Growers drop a harvest crate on to the robot and lift it off full, so it needs a seat that centres it without a latch.

Use as datum the support plane, on the machine's centreline under the crate's middle, x toward the arm. The plane slopes 9° down toward the arm, and the machine may stand on a 10° ramp. Two steel flanges support you, from 98 to 123 mm each side, with M4 threads at x = -140 and 170 mm, 107 mm each side. Nothing may pass x = 218 mm.

The crate is 428 x 326 mm at its rim and tapers to 410 x 308 mm at the foot. It stands on an edge 11 mm wide; inside that edge its floor is 3 mm clear. Full, it weighs 10.8 kg. Wet hands and wet soil are normal. Quantity: 40 a year.

Gravity can help with the locating: the slope pushes the crate toward the arm, so one low stop at that end and a side wall each way are enough. The crate seldom slides there by itself, as plastic on paint has a friction of about 0.2 to 0.3 and tan 9° is only 0.16, so the grower sets it down against the stop. The rear stays open: nose-up on the ramp the floor tips back only 1°, which friction holds.

One sheet of 2 mm mild steel is laser-cut and bent. The sides rise 31 mm from the support plane and stand 320 mm apart inside, about 4 mm clear of the tapered crate at their top edge. The front lip is 200 mm wide, with its inner face at x = 207.5 mm, just ahead of the crate's foot. On the ramp it takes 106 × sin 19° = 35 N, which is little for that width.

The floor is 368 mm long; the crate may overhang it behind. Low button-head screws fit under the crate's raised floor. Where the floor overhangs the flanges, half the load bends it to about 7 MPa.

Hands meet these edges, so the long ones are broken 0.3 mm before powder coating. The front lip's ends need it as much, though their upright edges are only 16 mm tall: with square top corners the break would stop there and leave them sharp to wet hands. So those two corners are rounded 5 mm, and the 0.3 mm break runs on from the lip's top edge down both ends.

CAD program (build123d, mm):

```python
"""Tray. z = 0 is the floor's upper face, 2 mm above the support plane."""

import math
from build123d import *

SIDES = (-1, 1)
CLEAR = {2: 2.2, 2.5: 2.7, 3: 3.4, 4: 4.5, 5: 5.5, 6: 6.6, 8: 9, 10: 10.5}  # clearance hole for each thread
EDGE_BREAK = 0.3
LONG_EDGE = 25
COVER = 2
TRAY_BACK = -168
TRAY_FRONT = 200
TRAY_HALF = 162
TRAY_LIP = 29
CRATE_L = 428


def pairs(xs, y):
    return [(x, side * y) for x in xs for side in SIDES]


def on_top(points, z):
    return [Pos(x, y, z) for x, y in points]


TRAY_SCREWS = on_top(pairs((-140, 170), 107), 0)


def outline(points):
    """A face through the corners (u, v); a third number rounds that corner."""
    corners, turns = [Vector(*p[:2]) for p in points], []
    for k, point in enumerate(points):
        here, radius = corners[k], point[2] if len(point) > 2 else 0
        back, ahead = (corners[k - 1] - here).normalized(), (corners[(k + 1) % len(points)] - here).normalized()
        if radius:
            half = math.radians(back.get_angle(ahead)) / 2
            reach, inset = radius / math.tan(half), radius / math.sin(half) - radius
            turns.append((here + back * reach, here + (back + ahead).normalized() * inset, here + ahead * reach))
        else:
            turns.append((here,))
    edges = []
    for turn, following in zip(turns, turns[1:] + turns[:1]):
        if len(turn) > 1:
            edges.append(Edge.make_three_point_arc(*turn))
        if (following[0] - turn[-1]).length > 1e-6:
            edges.append(Edge.make_line(turn[-1], following[0]))
    return Face(Wire(edges))


def handed(points, side):
    """The same corners with u turned to the given side."""
    return [(side * p[0], *p[1:]) for p in points]


def strip(path, thick, side=1):
    """The section of bent sheet: the metal lies to the left of the path."""
    points = [Vector(*p) for p in path]
    lefts = [Vector(0, 0, 1).cross((b - a).normalized()) for a, b in zip(points, points[1:])]
    near, far = [path[0]], [tuple(points[0] + lefts[0] * thick)[:2]]
    for point, before, after in zip(points[1:], lefts, lefts[1:]):
        turns_left = before.cross(after).Z > 0
        inner = point + (before + after) * (thick / (1 + before.dot(after)))
        near.append((point.X, point.Y, thick * (2 if turns_left else 1)))
        far.append((inner.X, inner.Y, thick * (1 if turns_left else 2)))
    return outline(handed(near + [path[-1], tuple(points[-1] + lefts[-1] * thick)[:2]] + far[::-1], side))


def push(face, plane, a, b, mode, at):
    place = at * Location(plane) * Pos(0, 0, min(a, b))
    extrude(place * face, amount=abs(b - a), dir=Plane(place).z_dir, mode=mode)


def along_x(face, a, b, mode=Mode.ADD, at=Pos()):
    """Extrudes a face drawn in (y, z) from x = a to b; likewise along_y for (x, z) and along_z for (x, y)."""
    push(face, Plane.YZ, a, b, mode, at)


def along_y(face, a, b, mode=Mode.ADD, at=Pos()):
    push(face, Plane.XZ, -a, -b, mode, at)


def boss(places, d, height, mode=Mode.ADD):
    with Locations(*places):
        Cylinder(d / 2, abs(height), align=(Align.CENTER, Align.CENTER, Align.MIN if height > 0 else Align.MAX), mode=mode)


def drill(places, d, depth):
    """Holes from each place into the work; a negative depth counterbores above it."""
    boss(places, d, -depth, Mode.SUBTRACT)


def both(size):
    return -size, size


def tray_blank():
    stop = CRATE_L / 2 - 4.5
    with BuildPart() as tray:
        along_x(strip([(-TRAY_HALF, TRAY_LIP), (-TRAY_HALF, -COVER), (TRAY_HALF, -COVER), (TRAY_HALF, TRAY_LIP)], COVER), TRAY_BACK, TRAY_FRONT)
        along_y(outline([(TRAY_BACK, -COVER), (TRAY_FRONT, -COVER), (TRAY_FRONT, TRAY_LIP, 8), (TRAY_BACK, TRAY_LIP, 8)]), *both(TRAY_HALF), Mode.INTERSECT)
        along_y(strip([(TRAY_FRONT - 1, -COVER), (stop, -COVER), (stop, 18)], COVER), -100, 100)  # the crate leans on this lip
        fillet(tray.edges().filter_by(Axis.X).group_by(Axis.X)[-1], 5)  # the lip's top corners: the edge break runs round them and down its ends
        drill(TRAY_SCREWS, CLEAR[4], COVER)
    return tray.part


blank = tray_blank()
exposed = lambda edge: edge.length > LONG_EDGE

with BuildPart() as piece:
    add(blank)
    normals = {}
    for face in piece.faces():
        for edge in face.edges().filter_by(GeomType.LINE):
            normals.setdefault(edge, []).append(face.normal_at(edge @ 0.5))
    chamfer([edge for edge, pair in normals.items() if exposed(edge) and abs(pair[0].dot(pair[-1])) < 0.01], EDGE_BREAK)

result = piece.part
```
